Sliding on a fire nozzle's body, this part changes the spray from fog to jet over a 20 mm stroke. Distances count forward from the body's front edge, with the part drawn back. The body is 65.9 mm in diameter from a collar at −105 mm; it has a 60 mm recess from −58 to −15 and an O-ring at −7. Water leaves the edge as a hollow sheet, 47 mm across and opening at 40° to the axis: for fog it must fly free, for a jet it must be caught. A 6 mm pin at −55 pushes from above with up to 450 N; its tip is 37 mm from the axis, and its carrier leaves 42 mm of radius as far as −44, and 47 mm in front of that. A sensor holder with a 40.5 mm radius hollow hangs underneath, from −86 to −52, on two M3 screws at −77 and −65. The body has no other end stops. Wet and gritty; 50 a year.

A tube turned from 6061 slides on the body with a 66 mm bore, made in one holding, and anodising resists grit. It starts 2 mm in front of the collar and is 116 mm long, so the off-centre push doesn't jam it.

Drawn back, its front edge is at 13 mm, where the sheet has grown to 34.4 mm radius. A 33 mm radius bore would catch it there, so the last 9 mm open to 36 mm. Pushed forward, the narrower bore reaches 24 mm and meets the sheet at about 11 mm, which turns it into a jet.

Two M6 screws through the right wall run in the body's recess. They stand 17 mm apart: 43 − 17 − 6 = 20 mm of stroke.

The outside is 81 mm, which fits the holder and passes the carrier. A 6.1 mm blind hole takes the pin, and two M3 threads underneath the holder. A raised ring stiffens the front.

The model, in build123d:

```python
"""Sleeve, drawn back: z points forward, from 226 mm behind the body's front edge; y points up and x to the left."""

from math import acos, cos, radians, sin, tan
from build123d import *

BREAK = -0.5  # a corner of a section: a negative size is a chamfer, a positive one a radius
LEAD_IN = -1.0
SLEEVE_X, SLEEVE_BORE, SLEEVE_D, SLEEVE_RING, SLEEVE_LIP = (123, 239), 66, 81, (195, 228, 88), 82
STOP_SCREWS = (171, 188)
STOP_SEAT = 38.5
RAM_PIN_X = 171
SENSOR_SCREWS = (149, 161)
UPPER = (Align.CENTER, Align.CENTER, Align.MAX)
X, Y, Z = Vector(1, 0, 0), Vector(0, 1, 0), Vector(0, 0, 1)


def polar(r, angle, centre=(0, 0)):
    return (centre[0] + r * cos(radians(angle)), centre[1] + r * sin(radians(angle)))


def at(origin, z_dir=Z, x_dir=None):
    """A place whose z axis points along z_dir."""
    z_dir = Vector(z_dir).normalized()
    x_dir = x_dir or (Y if abs(z_dir.X) > 0.99 else X - z_dir * z_dir.X)
    return Location(Plane(origin=origin, x_dir=x_dir, z_dir=z_dir))


def outline(corners, radius=0):
    """A face inside corners (u, v) or (u, v, size): a positive size rounds the corner, a negative one chamfers it."""
    points, runs = [Vector(c[0], c[1]) for c in corners], []
    for k, p in enumerate(points):
        size = corners[k][2] if len(corners[k]) > 2 else radius
        a, b = (points[k - 1] - p).normalized(), (points[(k + 1) % len(points)] - p).normalized()
        half = acos(max(-1, min(1, a.dot(b)))) / 2
        back = size / tan(half) if size > 0 else -size
        crest = p + (a + b).normalized() * (size / sin(half) - size) if size > 0 else None
        runs.append((p + a * back, crest, p + b * back))
    edges = []
    for (start, crest, end), (after, _, _) in zip(runs, runs[1:] + runs[:1]):
        if (end - start).length > 1e-6:
            edges.append(Edge.make_line(start, end) if crest is None else Edge.make_three_point_arc(start, crest, end))
        if (after - end).length > 1e-6:
            edges.append(Edge.make_line(end, after))
    face = Face(Wire(edges))
    return face if face.normal_at().Z > 0 else -face


def turn(section, mode=Mode.ADD):
    """Revolves corners (radius, height) about z."""
    revolve(Plane.XZ * outline(section), Axis.Z, mode=mode)


def drill(places, d, depth):
    """Holes from each place down its z axis."""
    with Locations(*places):
        Cylinder(d / 2, depth, align=UPPER, mode=Mode.SUBTRACT)


def radial(r, height, angles):
    """Places on a cylinder about z, looking outward."""
    return [at((*polar(r, a), height), (*polar(1, a), 0), Z) for a in angles]


def groove(r, start, width, depth):
    """The four corners of a groove in a section that runs upward at radius r."""
    return [(r, start), (r - depth, start), (r - depth, start + width), (r, start + width)]


SLEEVE_SECTION = [(SLEEVE_BORE / 2, SLEEVE_X[0], LEAD_IN), (SLEEVE_D / 2 - 2, SLEEVE_X[0], BREAK), (SLEEVE_D / 2, SLEEVE_X[0] + 14), (SLEEVE_D / 2, SLEEVE_RING[0]),
                  (SLEEVE_RING[2] / 2, SLEEVE_RING[0], -2), *groove(SLEEVE_RING[2] / 2, SLEEVE_RING[1] - 6, 1.5, 0.8), (SLEEVE_RING[2] / 2, SLEEVE_RING[1], LEAD_IN),
                  (SLEEVE_LIP / 2, SLEEVE_RING[1]), (SLEEVE_LIP / 2, SLEEVE_X[1], -1.5), (SLEEVE_BORE / 2 + 3, SLEEVE_X[1], LEAD_IN), (SLEEVE_BORE / 2 + 3, SLEEVE_X[1] - 9),
                  (SLEEVE_BORE / 2, SLEEVE_X[1] - 9, BREAK)]

with BuildPart() as sleeve:
    turn(SLEEVE_SECTION)
    drill([p for z in STOP_SCREWS for p in radial(STOP_SEAT + 8, z, [180])], 14, 8)
    drill([p for z in STOP_SCREWS for p in radial(STOP_SEAT, z, [180])], 6, 8)
    drill(radial(SLEEVE_D / 2, RAM_PIN_X, [90]), 6.1, 4.5)
    drill([p for z in SENSOR_SCREWS for p in radial(SLEEVE_D / 2, z, [270])], 3, 9)

result = sleeve.part
```
